Each of a gripper's two suction cups is joined to its sliding stem by a holder, which makes 200 holders a year. The stem is a tube with a 4 mm bore and an M8 thread 11 mm long. The cup has a hollow M8 stud, 5 mm long, and a flat rubber back 54 mm across, which needs support. Air is drawn through both, so the joint must not leak, and the stem must be screwed tight against something solid. A coil spring, 14 mm across, pushes on the holder's upper face with up to 29 N, and the cup pulls with up to 193 N.

One M8 thread right through the middle serves both neighbours and lines up their bores. The holder is 14 mm thick: the cup's stud takes 5 mm from below, and the stem takes the other 9 mm from above, until its foot seats on the stud. Stem and stud then lock against each other, and 2 mm of the stem's thread stays in view. Anaerobic sealant makes both threads tight.

The disc is 45 mm across. It backs most of the cup's rubber without reaching its edge, and the spring has a flat seat on top. Both outer edges have a 1 mm chamfer.

193 N is little even for the stud's five millimetres of M8 thread in 6061-T6, and aluminium keeps the sprung mass low. The part is turned from bar, tapped through and parted off.

CAD program (OpenSCAD, mm):

```openscad
// Cup holder. z points down to the cup: the upper face, on which the spring pushes, is at z = 65, and the cup's rubber lies against z = 79.

$fn = 96;

STEM = 8;
HOLDER_Z = 65;
HOLDER_THICK = 14;
HOLDER_D = 45;
EDGE = 1;  // chamfer on the outer edges
eps = 0.01;

// A disc that stands on z = 0, with both outer edges chamfered.
module disc(d, thick, edge) {
    r = d / 2;
    rotate_extrude()
        polygon([
            [0, 0], [r - edge, 0], [r, edge],
            [r, thick - edge], [r - edge, thick], [0, thick]
        ]);
}

module cup_holder() {
    translate([0, 0, HOLDER_Z])
        difference() {
            disc(HOLDER_D, HOLDER_THICK, EDGE);
            // a thread stands at its major diameter
            translate([0, 0, -eps])
                cylinder(d = STEM, h = HOLDER_THICK + 2 * eps);
        }
}

cup_holder();
```
